Under a drone's rotor hangs a hollow arm that carries a spray head to one side. It is split on the plane through the stem and head axes. Design the half that receives the screws; a matching half closes it, and you set the screw points for both.

Datum: stem axis, at the top of its clamping neck; sizes run downward.
- Stem neck: 26 mm, knurled, 20.5 mm long, with a groove 23 mm across from 7.5 to 11.5 mm.
- Valve: axis 2.6 mm from the stem's, away from the head. It has a 16 mm neck between wider flanges, 61.3 to 65.5 mm down.
- Spray head: axis 85 mm to the side. Its 16 mm hexagon neck passes the arm's floor at 150.5 mm, with a 22 mm flange 3 mm above. It weighs about 0.32 kg and twists with up to 0.25 N m.
- Two cables run inside. Wet with pesticide; 60,000 a year.

The half must clamp, carry and enclose, with catches on its inside that suit moulding. PA6-GF30 is stiff enough for a 2.5 mm skin, and the open half draws straight off its core.

At the top a half collar with a 3 mm wall grips the knurl. The joint faces stand 0.3 mm back from the split plane, so two screws beside the collar press on the stem before the halves meet. A rib in the stem's groove carries the weight even if the clamp loosens.

The valve's neck sits in a 16 mm opening in a 2.5 mm floor, trapped between its flanges. The spray head hangs by its flange in the lower floor. A 16.05 mm hexagon pocket takes its torque, so the head needs no screws of its own.

Three more bosses along the arm take thread-forming screws. The 0.6 mm seam lets liquid in and out, so the inside counts as wet.

CAD program (OpenSCAD, mm):

```openscad
/*
Lance shell.

The origin is on the stem's axis, 167.5 mm above the top of its clamping neck; z points up, the spray head lies toward -x, and this half on the +y side.
*/

$fn = 96;
eps = 0.01;

DRAFT = 1;
SIDES = [1, -1];

TAPPING_PILOT = 2.8;  // for the 3.5 mm thread-forming screws
PIN_DRAFT = 0.55;
PIPE_X = 2.6;
LANCE_TOP = -168;
LANCE_STEP = -232;
LANCE_FOOT = -318;
LANCE_HALF = 18;
HEAD_X = -85;
LANCE_SCREWS = [[-25, -224], [-29, -262], [-44, -304]];
COLLAR_SCREWS = [for (side = SIDES) [side * 19, -182]];  // they draw the halves onto the stem's knurl
COLLAR_GAP = 0.3;
HEAD_NECK = 16;  // a hexagon, which takes the atomizer's torque
STEM_GROOVE = [11.5, -179, -175];

// Corners (x, z, radius), clockwise
skin = [
    [19, -189, 3], [21, LANCE_STEP, 3], [-13, LANCE_STEP, 0], [-30, LANCE_FOOT, 5],
    [-108, LANCE_FOOT, 3], [-38, -203, 12], [-19, -189, 5]
];
room = [
    [16.6, -191.5, 1], [18.4, LANCE_STEP + 2.5, 1], [-15, LANCE_STEP + 2.5, 0], [-32, LANCE_FOOT + 2.5, 3],
    [-103.5, LANCE_FOOT + 2.5, 1.5], [-36.2, -204.8, 10], [-18.2, -191.5, 3]
];

// The unit normal of edge a-b that points into a clockwise outline.
function inward(a, b) =
    let (d = [b.x - a.x, b.y - a.y])
    [d.y, -d.x] / norm(d);

// The points of corner p between a and b, with the outline moved in by inset.
function corner(a, p, b, inset, steps = 24) =
    let (
        m = inward(a, p),
        n = inward(p, b),
        miter = (m + n) / (1 + m * n),
        r = p[2],
        centre = [p.x, p.y] + r * miter,
        start = atan2(-m.y, -m.x),
        sweep = acos(m * n)
    )
    r == 0
        ? [[p.x, p.y] + inset * miter]
        : [for (i = [0 : steps])
            let (angle = start - sweep * i / steps)
            centre + (r - inset) * [cos(angle), sin(angle)]];

function outline(points, inset = 0) =
    let (n = len(points))
    [for (i = [0 : n - 1])
        each corner(points[(i + n - 1) % n], points[i], points[(i + 1) % n], inset)];

// An outline in x and z, extruded from y = 0 toward +y, which narrows by taper degrees.
module pad(points, height, taper) {
    foot = outline(points);
    top = outline(points, height * tan(taper));
    n = len(foot);
    polyhedron(
        points = concat(
            [for (p = foot) [p.x, 0, p.y]],
            [for (p = top) [p.x, height, p.y]]
        ),
        faces = concat(
            [[for (i = [0 : n - 1]) i]],
            [for (i = [0 : n - 1]) [(i + 1) % n, i, n + i]],
            [for (i = [0 : n - 1]) [(i + 1) % n, n + i, n + (i + 1) % n]],
            [[for (i = [n - 1 : -1 : 0]) n + i]]
        )
    );
}

// A round boss that stands on a point and points along y, toward way.
module boss(at, d, height, way = 1, taper = 0) {
    translate(at)
        rotate([-90 * way, 0, 0])
            cylinder(h = height, r1 = d / 2, r2 = d / 2 - height * tan(taper));
}

module collar() {
    rotate_extrude()
        polygon([
            [0, LANCE_TOP], [13, LANCE_TOP], [16, LANCE_TOP - 0.5], [16, -191], [0, -191]
        ]);
}

module stem_bore() {
    r = STEM_GROOVE[0];
    low = STEM_GROOVE[1];
    high = STEM_GROOVE[2];
    rotate_extrude()
        polygon([
            [0, -160], [13, -160], [13, high - 0.1], [r + 0.2, high - 0.4],
            [r + 0.2, low + 0.4], [13, low + 0.1], [13, -193], [0, -193]
        ]);
}

// Half of the hollow arm between stem and atomizer; it holds the valve too.
module shell() {
    difference() {
        union() {
            pad(skin, LANCE_HALF, 2);
            collar();
            for (s = COLLAR_SCREWS)
                boss([s.x, 0, s.y], 9, 10, taper = DRAFT);
        }
        for (s = COLLAR_SCREWS)
            boss([s.x, 0, s.y], TAPPING_PILOT + 0.1, 10 + eps, taper = PIN_DRAFT);
        translate([-150, -30, -330])
            cube([200, 30 + COLLAR_GAP, 180]);
        pad(room, LANCE_HALF - 2.5, 2);
        stem_bore();
        translate([PIPE_X, 0, LANCE_STEP - 2])
            cylinder(h = 6, d = 16);
        translate([HEAD_X, 0, LANCE_FOOT - 2])
            cylinder(h = 6, r = (HEAD_NECK + 0.05) / sqrt(3), $fn = 6);
    }
}

difference() {
    union() {
        shell();
        for (s = LANCE_SCREWS)
            boss([s.x, LANCE_HALF - 1, s.y], 8, LANCE_HALF - 1.1, way = -1, taper = DRAFT);
    }
    for (s = LANCE_SCREWS)
        boss([s.x, 0, s.y], TAPPING_PILOT + 0.1, LANCE_HALF - 2.5, taper = PIN_DRAFT);
}
```
